This housing joins a linear actuator's rack housing to its motor and holds the gears between them. Datum: motor axis on the front joint face; x along the rack, y down, z towards the motor; angles from x to y.

- Front: 80 mm square rack housing, with M5 threads in its corners for the motor's screws; 3 mm dowels stand out 5 mm at (±36.2, 12); M3 screws at radius 32, 135° and 315°, in columns that end at the joint.
- Output shaft at (0, −16.28): bearing 28 × 7, front face at z −6.2, up to 860 N.
- Gear shafts at (17.56, 0), (4.26, 14.26), (−12.85, 2.07): 10 mm bushes, collars seated at z 3.3.
- Wheels up to 34.7 mm across, z 3.8 to 33.
- Bearing plate 72.96 mm across, seated at z 34.8: M3 screws at radius 32, 135°, 225°, 315°; dowel at 45°.
- Motor face at z 41.3: 73 mm spigot, four M5 screws on a 94 mm circle.
- Greased inside; 3,000 a year.

So many bosses and seats in one housing, 3,000 times a year, pay for a die. I cast it in A380 and leave 0.5 mm where faces are machined.

One 73 mm bore, 6.5 mm deep, centres both the bearing plate and the motor spigot, so the motor's pinion and the gear shafts share one reference. The bush seats are bored from the same end.

The output bearing sits in a boss that reaches 6.2 mm forward of the joint. Its seat is 7.2 mm deep, which gives the 7 mm bearing 0.2 mm of end play.

At the joint, one dowel enters a round 3 mm hole and locates the case. The other enters a slot 3.4 × 3.04 mm, long in the direction of the dowels. It stops rotation but forgives 0.2 mm either way in their spacing.

Pockets cored from the front lighten the corners, leave walls from about 2.1 mm and let the M5 screws through.

The part in CadQuery (millimetres):

```python
"""Gear case."""

import cadquery as cq
from math import acos, atan2, cos, degrees, dist, radians, sin, tan


def polar(radius, angle, about=(0, 0)):
    return (about[0] + radius * cos(radians(angle)), about[1] + radius * sin(radians(angle)))


def bearing_to(a, b):
    """Direction from a to b in degrees."""
    return degrees(atan2(b[1] - a[1], b[0] - a[0]))


def pitch_d(module, teeth, helix=0):
    """Pitch diameter of a gear; helix in degrees (+ is right-handed)."""
    return module * teeth / cos(radians(helix))


STOCK, ROOT_R = 0.5, 0.8  # left on cast faces that are machined; radius at the roots of cast walls
DRAFT, DRAFT_IN, DRAFT_PIN = 0.75, 1.5, 3
LEAD_IN = 0.3
PRESS = 0.02
PILOT_PLAY = 0.04
THREADS = {3: (0.5, 2.5), 4: (0.7, 3.3), 5: (0.8, 4.2), 8: (1.25, 6.8), 10: (1.5, 8.5)}  # pitch, tap drill
B6902 = (15, 28, 7, 19.2)
FACE, FACE_R = 80, 7
SPIGOT_D = 73
FACE_PCD = 94
FACE_HOLE = 5.5
DIAGONALS = (45, 135, 225, 315)
CORNERS = [polar(FACE_PCD / 2, a) for a in DIAGONALS]
RACK_D = 19.8
RACK_MODULE = 1.25
PITCH_LINE = RACK_D / 2 - RACK_MODULE
RACK_Y = 3
HELIX = 20
PINION = [(0.5, 11, HELIX), (0.6, 15, 0), (0.7, 15, 0), (0.8, 14, 0), (RACK_MODULE, 17, 0)]  # module, teeth, helix
WHEEL = {n: (module, teeth, -helix) for n, ((module, _, helix), teeth) in enumerate(zip(PINION, (55, 50, 45, 42)), 1)}
CENTRES = {n: (pitch_d(*PINION[n - 1]) + pitch_d(*WHEEL[n])) / 2 for n in WHEEL}
SHAFT = {1: (CENTRES[1], 0), 4: (0, RACK_Y - PITCH_LINE - pitch_d(*PINION[4]) / 2)}  # 4 the rack pinion
SHAFT[3] = polar(CENTRES[4], 125, SHAFT[4])
SPAN = dist(SHAFT[3], SHAFT[1])
SHAFT[2] = polar(CENTRES[3], bearing_to(SHAFT[3], SHAFT[1]) + degrees(acos((CENTRES[3] ** 2 + SPAN ** 2 - CENTRES[2] ** 2) / (2 * CENTRES[3] * SPAN))), SHAFT[3])
IDLERS = [SHAFT[n] for n in (1, 2, 3)]
END_PLAY = 0.2
BUSH_D = 10
BUSH_L = 7
COLLAR_T = 1
BUSH_BOSS_D = 15
REAR_BEARING_AT = 48.5
CASE_D = 54.7
DOWEL_D, DOWEL_L, DOWELS = 3, 10, [(-36.2, 12), (36.2, 12)]
DOWEL_SEAT = DOWEL_D - PRESS  # in the piece that keeps the dowel
DOWEL_SLOT = (DOWEL_D + 0.4, DOWEL_D + PILOT_PLAY)  # length and width in the gear case, along the line of the dowels: the first locates, the second only clocks
DOWEL_HOLE = DOWEL_L / 2 + 1
MOTOR_AT = 96
GEAR_CASE_L = MOTOR_AT - CASE_D
FLOOR_AT, BUSH_SEAT_AT, PLATE_AT, PLATE_T = 57.5, 58, 89.5, 3
FLOOR_RECESS_D, FLOOR_RECESS, REAR_BOSS_D, REAR_LIP_D = 71, 0.3, 34, 23
CORNER_WALL, CORNER_CORE_L, LUG_CORE_D, LUG_CORE_L = 2.4, 37, 5.2, 16
LUG_R, LUG_D, PLATE_THREAD_L = 32, 7, 8.5
PLATE_DOWEL, *PLATE_SCREWS = [polar(LUG_R, a) for a in DIAGONALS]
CASE_SCREW_ANGLES = DIAGONALS[1::2]
CASE_THREAD_L = 7.5
CASE_SCREWS = [polar(LUG_R, a) for a in CASE_SCREW_ANGLES]
CASE_PAD_D = 9


def facing_front(z):
    return cq.Plane((0, 0, z), (1, 0, 0), (0, 0, -1))


def facing_motor(z):
    return cq.Plane((0, 0, z), (1, 0, 0), (0, 0, 1))


def mirrored(places):
    """The same places as a plane that faces the front sees them."""
    return [(x, -y) for x, y in places]


def placed(tool, plane, places):
    """Copies of a piece at places on a plane."""
    return cq.Workplane(plane).pushPoints(places).eachpoint(lambda loc: tool.val().moved(loc), True)


def turned(outside):
    """A turned piece from its (diameter, z) outline, in rising z."""
    points = [(d / 2, z) for d, z in outside]
    return (
        cq.Workplane("XZ")
        .polyline(points + [(0, outside[-1][1]), (0, outside[0][1])])
        .close()
        .revolve(360, (0, 0, 0), (0, 1, 0))
    )


def drill_depth(d, thread):
    return thread + 2 * THREADS[d][0]


def drilled(d, depth, mouth=None):
    """A blind hole with its drill point and chamfered mouth, down from z = 0."""
    mouth = mouth or d + 2 * LEAD_IN
    return turned([(0.02, -depth - 0.18 * d), (d, -depth), (d, (d - mouth) / 2), (mouth, 0)])


def tapped(d, thread):
    """A tapped hole with its deeper tap drill, down from z = 0."""
    drill = drilled(THREADS[d][1], drill_depth(d, thread), d + 2 * LEAD_IN)
    return drill.union(cq.Workplane().circle(d / 2).extrude(-thread))


def boss(d, high):
    """A cast boss: that wide at the top, drafted, with a radius at its root."""
    foot = d / 2 + high * tan(radians(DRAFT_PIN))
    rim = foot + ROOT_R + 0.1
    tangent = ROOT_R * tan(radians((90 - DRAFT_PIN) / 2))
    return (
        cq.Workplane("XZ")
        .moveTo(0, -0.5)
        .lineTo(rim, -0.5)
        .lineTo(rim, 0)
        .lineTo(foot + tangent, 0)
        .tangentArcPoint(polar(tangent, 90 + DRAFT_PIN, (foot, 0)), relative=False)
        .lineTo(d / 2, high)
        .lineTo(0, high)
        .close()
        .revolve(360, (0, 0, 0), (0, 1, 0))
    )


def cored_seat(bearing, floor, below, relief_d):
    """A bearing's seat as cast, open to +z, with the relief for its inner ring down to z = below."""
    d, mouth = bearing[1] - 0.6, floor + bearing[2] + 1
    return turned([(relief_d - 0.15 * (floor + STOCK - below), below), (relief_d, floor + STOCK), (d - 0.8, floor + STOCK), (d, mouth)])


def bored(d, depth, chamfer=LEAD_IN):
    """A flat-bottomed seat with its lead-in, down from z = 0."""
    return turned([(d, -depth), (d, -chamfer), (d + 2 * chamfer, 0)])


def gear_case_room():
    """The round cavity of the gear case, before its lugs, from its mouth at z = 0 up to its floor."""
    depth = GEAR_CASE_L + STOCK - (FLOOR_AT - CASE_D)
    return cq.Workplane().circle(SPIGOT_D / 2 - 0.3).extrude(depth, taper=DRAFT_IN).edges(">Z").fillet(1)


def corner_core():
    """The pocket that cores out a corner of the gear case from the front; a motor screw passes through it."""
    side, inner = FACE / 2 - 0.5 - CORNER_WALL, SPIGOT_D / 2 - 1.2 + CORNER_WALL
    corner_r, tip_r = 4, 1.8
    # centre of the radius at a tip, and where it meets the inner arc
    x = side - tip_r
    y = ((inner + tip_r) ** 2 - x ** 2) ** 0.5
    meet = (x * inner / (inner + tip_r), y * inner / (inner + tip_r))
    return (
        cq.Workplane(origin=(0, 0, -STOCK))
        .moveTo(side, y)
        .lineTo(side, side - corner_r)
        .tangentArcPoint((side - corner_r, side), relative=False)
        .lineTo(y, side)
        .tangentArcPoint(meet[::-1], relative=False)
        .threePointArc(polar(inner, 45), meet)
        .tangentArcPoint((side, y), relative=False)
        .close()
        .extrude(CORNER_CORE_L, taper=DRAFT_IN)
    )


def gear_case_casting():
    top, floor, seat = GEAR_CASE_L + STOCK, FLOOR_AT - CASE_D, BUSH_SEAT_AT - CASE_D
    # the body is drawn with its motor end down, then turned over
    corner_holes = (
        cq.Workplane()
        .pushPoints(CORNERS)
        .circle(FACE_HOLE / 2 + 0.2)
        .extrude(top + STOCK - CORNER_CORE_L, taper=2)
    )
    case = (
        cq.Workplane()
        .placeSketch(cq.Sketch().rect(FACE, FACE).vertices().fillet(FACE_R))
        .extrude(top + STOCK, taper=DRAFT)
        .cut(corner_holes)
        .cut(gear_case_room())
        .rotate((0, 0, 0), (1, 0, 0), 180)
        .translate((0, 0, top))
    )
    recess = STOCK + FLOOR_RECESS
    case = case.cut(cq.Workplane(origin=(0, 0, -STOCK)).circle(FLOOR_RECESS_D / 2).extrude(recess, taper=20))
    # pads that bear on the rack case's columns
    pad_foot = CASE_PAD_D + 2 * recess * tan(radians(20))
    case = case.union(
        cq.Workplane()
        .polarArray(LUG_R + 2, CASE_SCREW_ANGLES[0], 360, len(CASE_SCREWS))
        .slot2D(4 + pad_foot, pad_foot)
        .extrude(recess, taper=20)
        .rotate((0, 0, 0), (-1, 1, 0), 180)
        .translate((0, 0, FLOOR_RECESS))
    )
    # lugs for the bearing plate, and pads for the bush collars
    rise = PLATE_AT - FLOOR_AT + 2 * STOCK
    foot = LUG_D + 2 * rise * tan(radians(DRAFT_IN))
    case = case.union(
        cq.Workplane(origin=(0, 0, floor - STOCK))
        .polarArray(LUG_R + 2, DIAGONALS[0], 360, 4)
        .slot2D(4 + foot, foot)
        .extrude(rise, taper=DRAFT_IN)
    )
    core = corner_core()
    for angle in (0, 90, 180, 270):
        case = case.cut(core.rotate((0, 0, 0), (0, 0, 1), angle))
    case = case.cut(
        cq.Workplane(origin=(0, 0, FLOOR_RECESS))
        .polarArray(LUG_R, DIAGONALS[0], 360, 2)
        .circle(LUG_CORE_D / 2)
        .extrude(LUG_CORE_L, taper=2)
    )
    case = case.union(
        cq.Workplane(origin=(0, 0, floor - STOCK))
        .pushPoints(IDLERS)
        .circle(BUSH_BOSS_D / 2)
        .extrude(seat - floor + 2 * STOCK, taper=15)
    )
    # bosses on the front, which reach into the rack case
    for places, d, reach in (([SHAFT[4]], REAR_BOSS_D, CASE_D - REAR_BEARING_AT), (IDLERS, BUSH_BOSS_D, BUSH_L - COLLAR_T - seat)):
        case = case.union(placed(boss(d, FLOOR_RECESS + reach), facing_front(FLOOR_RECESS), mirrored(places)))
    bearing_floor = facing_front(REAR_BEARING_AT + B6902[2] + END_PLAY - CASE_D)
    case = case.cut(placed(cored_seat(B6902, 0, -3, REAR_LIP_D), bearing_floor, mirrored([SHAFT[4]])))
    return case.cut(
        cq.Workplane(origin=(0, 0, seat - BUSH_L + COLLAR_T))
        .pushPoints(IDLERS)
        .circle(BUSH_D / 2 - 0.35)
        .extrude(BUSH_L, taper=DRAFT_PIN)
    )


seat = BUSH_SEAT_AT - CASE_D
case = gear_case_casting().cut(
    cq.Workplane(origin=(0, 0, GEAR_CASE_L)).rect(2 * FACE, 2 * FACE).extrude(2 * STOCK)
)

# joint face
case = case.cut(cq.Workplane().circle(FACE).circle(FLOOR_RECESS_D / 2 - 0.6).extrude(-2 * STOCK))
case = case.cut(
    cq.Workplane()
    .polarArray(LUG_R + 1, CASE_SCREW_ANGLES[0], 360, len(CASE_SCREWS))
    .circle(CASE_PAD_D / 2 + 1.5)
    .extrude(-2 * STOCK)
)
case = case.cut(placed(drilled(DOWEL_D, DOWEL_HOLE), facing_front(0), mirrored(DOWELS[:1])))
case = case.cut(placed(tapped(3, CASE_THREAD_L), facing_front(0), mirrored(CASE_SCREWS)))

# slot for the second dowel
x, y = DOWELS[1]
case = case.cut(cq.Workplane().center(x, y).slot2D(*DOWEL_SLOT).extrude(DOWEL_HOLE))
case = case.edges(
    cq.selectors.BoxSelector((x - DOWEL_D, y - DOWEL_D, -0.1), (x + DOWEL_D, y + DOWEL_D, 0.1), boundingbox=True)
).chamfer(LEAD_IN)

case = case.cut(placed(bored(B6902[1], B6902[2] + END_PLAY), facing_front(REAR_BEARING_AT - CASE_D), mirrored([SHAFT[4]])))
case = case.cut(bored(SPIGOT_D, MOTOR_AT - PLATE_AT).translate((0, 0, GEAR_CASE_L)))
plate_face = facing_motor(PLATE_AT - CASE_D)
case = case.cut(placed(tapped(3, PLATE_THREAD_L), plate_face, PLATE_SCREWS))
case = case.cut(placed(drilled(DOWEL_SEAT, DOWEL_L - PLATE_T + 0.5), plate_face, [PLATE_DOWEL]))
case = case.cut(
    cq.Workplane(origin=(0, 0, seat)).pushPoints(IDLERS).circle(BUSH_BOSS_D / 2 + 0.5).extrude(2 * STOCK)
)
case = case.cut(placed(bored(BUSH_D, BUSH_L), facing_motor(seat), IDLERS))

result = case
```
